Please design the cup that divides a culture well into an inner and an outer room. Measure from the top of the well's rim, on the well's axis. The rim is 18.2 mm across. The bore is 16.6 mm at the top, with a 0.3 mm rounded edge, and 15.7 mm at the floor, 17.2 mm down. The next well, with its own cup, is 19.3 mm away, and a lid comes down to 1.1 mm above the rim.

A porous PET film, 0.025 mm thick, closes the cup's lower end: at least 0.3 cm² free, 1 to 1.5 mm above the floor. The fill is 0.1 mL inside and 0.6 mL outside, passing only through the pores. Wetted sides stay 3 mm from the well's wall.

An upright 1000 µL tip (1.3 mm, widening 0.11 mm per mm) must reach the floor beside the cup. Users lift it with forceps and drop it back roughly aimed. Nothing may leach. Quantity: 2.4 million a year.

With its end on the floor, the tip is about 3.3 mm wide where it enters, so the cup must be narrow and hang from an open ring. An 18.4 mm flange rests on the rim and carries the cup 16.0 mm down, which puts the film 1.2 mm above the floor.

The cup is 6.5 mm inside, 0.33 cm², with a 0.9 mm wall. Three windows between three arms leave 3.1 mm beside it, where the tip has narrowed to 2.4 mm. Their sills are 9 mm above the film, while the liquid stands only 3 mm deep. Forceps reach through a window and pinch the ring.

Sloping ribs behind the arms steer the cup in, and a 16.1 mm step centres it with 0.25 mm a side.

At 2.4 million a year it has to be one polystyrene moulding without side cores, so the windows are shut-offs at 3°. The film is sealed ultrasonically, without glue, on a land 0.7 mm wide and 0.1 mm high, formed from a moulded bead.

The part in CadQuery (millimetres):

```python
"""Insert. Z points up the well's axis from the film's upper face, which hangs 16.0 below the top of the well's rim."""

import cadquery as cq
from math import radians, sqrt, tan

BLEND = 0.3
DRAFT = 1
INSERT_H, FLANGE_D, FLANGE_T = 16.7, 18.4, 0.7
STEP_D, STEP_H, LEAD_IN = 16.1, 0.8, 0.2  # centres it in the well's mouth
BORE_D, CUP_WALL = 6.5, 0.9  # 0.33 cm2 of free membrane
RING_BORE = 15  # dish and windows end at one wall, which forceps pinch against the flange's edge
NECK_D, NECK_Z, NECK_R = 7.8, 14.4, 1.5
SILL_Z = 9
ARMS = 3
FIN_T, FIN_LAND = 0.8, 0.7  # the land centres it before the step arrives
WINDOW_W, WINDOW_R = 4.6, 0.8  # at the sill
SHUT_OFF = 3  # degrees, where the halves of the mould meet in the windows
BEAD_H = 0.3  # an energy director is moulded on the cup's end
SEAL_W, SEAL_H = 0.7, 0.1  # it melts down to this land above the film; the rest of the wall's end is room for flash
BEAD_W = 2 * SEAL_W * SEAL_H / BEAD_H
HANG = INSERT_H - FLANGE_T  # from the flange's underside to the membrane


def lean(height, angle=DRAFT):
    return height * tan(radians(angle))


def cup_r(z):
    """The cup's outside, up to the sill; it leaves 3.1 to the ring, so that a 1000 µl tip passes upright."""
    return BORE_D / 2 + CUP_WALL + lean(z)


def ring_r(z):
    """The ring's inside, and the outer wall of the windows."""
    return RING_BORE / 2 - lean(INSERT_H - z, SHUT_OFF)


def insert_room():
    """The room inside an insert: bore, dish and three windows for a pipette tip."""
    section = (
        cq.Sketch()
        .polygon([(0, 0), (BORE_D / 2, 0), (cup_r(SILL_Z) - CUP_WALL, SILL_Z), (NECK_D / 2, NECK_Z), (ring_r(HANG), HANG),
                  (RING_BORE / 2, INSERT_H), (0, INSERT_H), (0, 0)])
        .vertices(cq.selectors.NearestToPointSelector((NECK_D / 2, NECK_Z, 0)))
        .fillet(NECK_R)
    )
    room = cq.Workplane("XZ").placeSketch(section).revolve(360, (0, 0, 0), (0, 1, 0))

    side, wall = WINDOW_W / 2, ring_r(SILL_Z)
    corner = sqrt(wall**2 - side**2)
    outline = (
        cq.Sketch()
        .segment((side, -side), (corner, -side))
        .arc((wall, 0.0), (corner, side))
        .segment((side, side))
        .close()
        .assemble()
        .vertices(">X")
        .fillet(WINDOW_R)
    )
    window = (
        cq.Workplane("XY", origin=(0, 0, SILL_Z))
        .placeSketch(outline)
        .extrude(INSERT_H - SILL_Z, taper=-SHUT_OFF)
    )
    for arm in range(ARMS):
        room = room.union(window.rotate((0, 0, 0), (0, 0, 1), (arm + 0.5) * 360 / ARMS))
    return room


sealed = True

step_r, step_z = STEP_D / 2 - lean(STEP_H, SHUT_OFF), HANG - STEP_H
fin_r, fin_z = step_r - lean(STEP_H, SHUT_OFF), step_z - FIN_LAND
neck = (NECK_D / 2 + CUP_WALL, NECK_Z - FLANGE_T)

fin_side = (
    cq.Workplane("XZ")
    .polyline([(0, SILL_Z), (cup_r(0), SILL_Z), (fin_r, fin_z), (fin_r, step_z), (0, step_z)])
    .close()
    .extrude(FIN_T, both=True)
)
fin = (
    cq.Workplane("XY", origin=(0, 0, step_z))
    .center(fin_r / 2, 0)
    .rect(fin_r, FIN_T)
    .extrude(SILL_Z - step_z, taper=DRAFT)
    .intersect(fin_side)
)

# cup, shoulder, centring step and flange
section = (
    cq.Sketch()
    .polygon([(0, SEAL_H), (cup_r(SEAL_H), SEAL_H), (cup_r(SILL_Z), SILL_Z), neck, (step_r - LEAD_IN, step_z - LEAD_IN),
              (step_r, step_z), (STEP_D / 2, HANG), (FLANGE_D / 2, HANG), (FLANGE_D / 2 - lean(FLANGE_T), INSERT_H),
              (0, INSERT_H), (0, SEAL_H)])
    .vertices(cq.selectors.NearestToPointSelector((*neck, 0)))
    .fillet(NECK_R - CUP_WALL)
    .reset()
    .vertices(cq.selectors.NearestToPointSelector((FLANGE_D / 2, INSERT_H, 0)))
    .fillet(BLEND / 2)
)
body = cq.Workplane("XZ").placeSketch(section).revolve(360, (0, 0, 0), (0, 1, 0))

# the seal's land, or before sealing the bead of the same volume
seal_r = BORE_D / 2 + SEAL_W / 2
if sealed:
    seal = cq.Workplane("XZ").moveTo(seal_r, SEAL_H / 2).rect(SEAL_W, SEAL_H)
else:
    seal = (
        cq.Workplane("XZ")
        .polyline([(seal_r - BEAD_W / 2, SEAL_H), (seal_r, SEAL_H - BEAD_H), (seal_r + BEAD_W / 2, SEAL_H)])
        .close()
    )
body = body.union(seal.revolve(360, (0, 0, 0), (0, 1, 0)))

# a sloping fin behind each arm steers it into the well
for arm in range(ARMS):
    body = body.union(fin.rotate((0, 0, 0), (0, 0, 1), arm * 360 / ARMS))

result = body.cut(insert_room())
```
